- Keeps splashed water out of a robot's battery opening, which faces the ground.
- Datum: the middle of the main opening, 90 mm (x) by 220 mm (y). A tongue 32 mm wide runs 53 mm forward from its front edge, for a lock. Outer corners have a radius of 8 mm, the two inner ones 6 mm.
- The hatch is a flat plate that overlaps the opening by at least 10 mm. Metal stops hold it 4 mm under the hull's floor.
- These stops are 8.5 mm across and stand in the gap at x = ±59, y = ±70.
- The hull's floor is a plastic moulding and may stray by 1 mm.
- The seal stays on the hatch when the battery is taken out.
- Fifty are needed each year.

The stops limit the width. Their edges lie 9.75 mm from the opening, so a rim 9 mm wide passes them with 0.75 mm to spare and still fits on the hatch's 10 mm overlap. It follows the whole outline, tongue included, as one closed ring, so the lock's space is sealed with the battery's.

Thickness comes from the gap. At 6 mm the foam is squeezed by a third at the nominal 4 mm, and it still presses where the moulded floor strays to 5 mm. At 3 mm it is squeezed by half.

Closed-cell foam doesn't soak up splashes from below. The ring is laser-cut flat from sheet, without a tool, and its plain faces let it be glued to the hatch.

CAD program (FreeCAD, mm):

```python
"""Hatch gasket. The middle of the main opening lies at x = -55, y = 0, and forward is -x; z = 0 is the face glued to the hatch."""

import math
import FreeCAD as App
import Part
from FreeCAD import Vector

THICK_FOAM_T = 6
GASKET_W = 9
HATCH_OPENING = [(-153, 16, 8), (-100, 16, 6), (-100, 110, 8), (-10, 110, 8)]  # x, y, radius


def rounded_polygon(corners, inset=0):
    """A face through (u, v, radius) corners, listed anticlockwise, drawn in by inset."""
    points, turns = [Vector(c[0], c[1], 0) for c in corners], []
    for k, point in enumerate(points):
        come = (point - points[k - 1]).normalize()
        go = (points[(k + 1) % len(points)] - point).normalize()
        angle = math.atan2(come.cross(go).z, come.dot(go))
        inward = Vector(0, 0, 1).cross(come + go).normalize()
        here = point + inward * (inset / math.cos(angle / 2))
        radius = max(corners[k][2] - inset * math.copysign(1, angle), 0) if corners[k][2] else 0
        reach, rise = radius * abs(math.tan(angle / 2)), math.copysign(radius / math.cos(angle / 2) - radius, angle)
        turns.append((here - come * reach, here + inward * rise, here + go * reach))
    edges = []
    for k, (start, middle, end) in enumerate(turns):
        edges.append(Part.LineSegment(turns[k - 1][2], start).toShape())
        if (end - start).Length > 1e-6:
            edges.append(Part.Arc(start, middle, end).toShape())
    return Part.Face(Part.Wire(edges))


def both_sides(half):
    """The corners of an outline that is symmetric about the x axis, anticlockwise."""
    return [(x, -y, r) for x, y, r in half] + half[::-1]


up = Vector(0, 0, THICK_FOAM_T)
gasket = rounded_polygon(both_sides(HATCH_OPENING), -GASKET_W).extrude(up)
gasket = gasket.cut(rounded_polygon(both_sides(HATCH_OPENING)).extrude(up))

result = gasket
Part.show(result)
```
